Between the two side plates of a small robot's rear leg, a floor is needed for a battery holder, 58 x 32 mm, which is stuck on with foam tape of 56 x 20 mm. The plates are 2.5 mm thick and 24.6 mm apart inside. With the holder's centre as datum, each plate has two notches at ±17.5 mm along the leg, open toward the holder, 2.5 mm deep and 9.3 mm long at their narrowest. The floor must finish level with the plates' edges beside it and keep the plates at their distance. Children pull cells out with about 15 N, straight away from the floor, and fit it by hand without glue. The kit needs 20,000 a year.

Notches 2.5 mm deep want a 2.5 mm sheet for a level top, so the deck is laser-cut plywood. Its body is 24.6 mm wide and spaces the plates; its length of 58 mm backs the holder from end to end, and all of the tape.

Four tabs, 9.5 mm long, reach 2.5 mm into the plates and end flush with their outer faces, at 29.6 mm overall. Each is 0.2 mm longer than its notch is at the narrowest point. The fit is between cut edges, so a thick or thin sheet doesn't change it.

That pinch alone holds the deck against the pull on a cell. I estimate about 90 N for the four tabs against the 15 N asked; this is still to be tested. The piece is symmetrical, so it fits either way round and either side up.

The part in CadQuery (millimetres):

```python
"""Deck."""

import cadquery as cq

PLY = 2.5
SIDE_PLAY = 0.3
DECK_L = 58
TAB_L, TAB_PITCH = 9.5, 35
CASE_W = 19
FRONT_X = (CASE_W + PLY) / 2
REAR_X = FRONT_X + PLY + SIDE_PLAY

deck = (
    cq.Workplane("XY")
    .box(DECK_L, 2 * REAR_X - PLY, PLY)
    .union(
        cq.Workplane("XY")
        .pushPoints([(-TAB_PITCH / 2, 0), (TAB_PITCH / 2, 0)])
        .box(TAB_L, 2 * REAR_X + PLY, PLY)
    )
)

result = deck
```
